The pitch motor of a gimbal sits in a well of the nylon camera case. Three screws from inside the case hold it, and this part goes under their heads.

- The well's nylon floor is 2 mm thick and has a 26 mm hole. The motor's flat back, 37 mm across, lies on its other side.
- The M2.5 x 8 screws are 120 degrees apart, on a 15.5 mm radius. Their heads are 4.7 mm across, and each clamps with about 600 N.
- They need at least 3.5 mm of thread in the motor, which is 4 mm thick there.
- A 25 mm round circuit board passes through the middle.
- The nylon must not creep: the camera, 0.24 kg, hangs on this joint and on a bearing at its other end.

One per aircraft; 150 a year.

Screw heads alone would press on about 32 mm² of nylon, with 1,800 / 32 = 56 MPa, and it would creep. A metal ring over the whole floor has about 490 mm², and would bring that down to 3.7 MPa if it were rigid. But 2 mm of aluminium spreads a load only about 2 mm beyond each head, which makes some 36 mm² between bore and outside: 600 / 36 = 17 MPa. So at 600 N a screw the ring as drawn misses the need, and the nylon still creeps.

The screws must therefore be tightened to only 120 N each, about 0.06 N m, and set with threadlocker. That leaves 120 / 36 = 3.3 MPa on the nylon, and at a friction of 0.2 the three still hold 72 N, against the camera's weight of 2.4 N.

It is turned from 6061 tube and then drilled. The outside is 37 mm, like the motor's back, so the nylon is squeezed between two equal faces. The 26 mm bore matches the floor's hole and clears the board by 0.5 mm all round. Between bore and outside the heads just fit: 2.5 mm lies inboard of the screws' circle, and a head needs 2.35 mm.

The thickness is 2 mm. With 2 mm of nylon, the 8 mm screws then reach 4 mm into the motor and end flush. Three 2.9 mm holes let them find their threads, and the outer edges are broken by 0.3 mm.

CAD program (CadQuery, mm):

```python
"""Clamp ring. Spreads the load of the pitch motor's screws round each head, on the nylon floor of the camera's well."""

import math
import cadquery as cq

CLEAR = {2: 2.4, 2.5: 2.9, 3: 3.4, 4: 4.5, 5: 5.5}
CLAMP_RING_T = 2
CAN_BORE = 26
GM_D = 37
GM_HOLES = [(15.5 * math.cos(math.radians(a)), 15.5 * math.sin(math.radians(a))) for a in (0, 120, 240)]


def sleeve(d, hole, length, edge=0.2):
    return (
        cq.Workplane("XY")
        .circle(d / 2)
        .extrude(length)
        .faces("|Z")
        .edges()
        .chamfer(edge)
        .faces(">Z")
        .workplane(origin=(0, 0, length))
        .hole(hole)
    )


high = CLAMP_RING_T

result = (
    sleeve(GM_D, CAN_BORE, high, 0.3)
    .faces(">Z")
    .workplane(origin=(0, 0, high))
    .pushPoints(GM_HOLES)
    .hole(CLEAR[2.5])
)
```
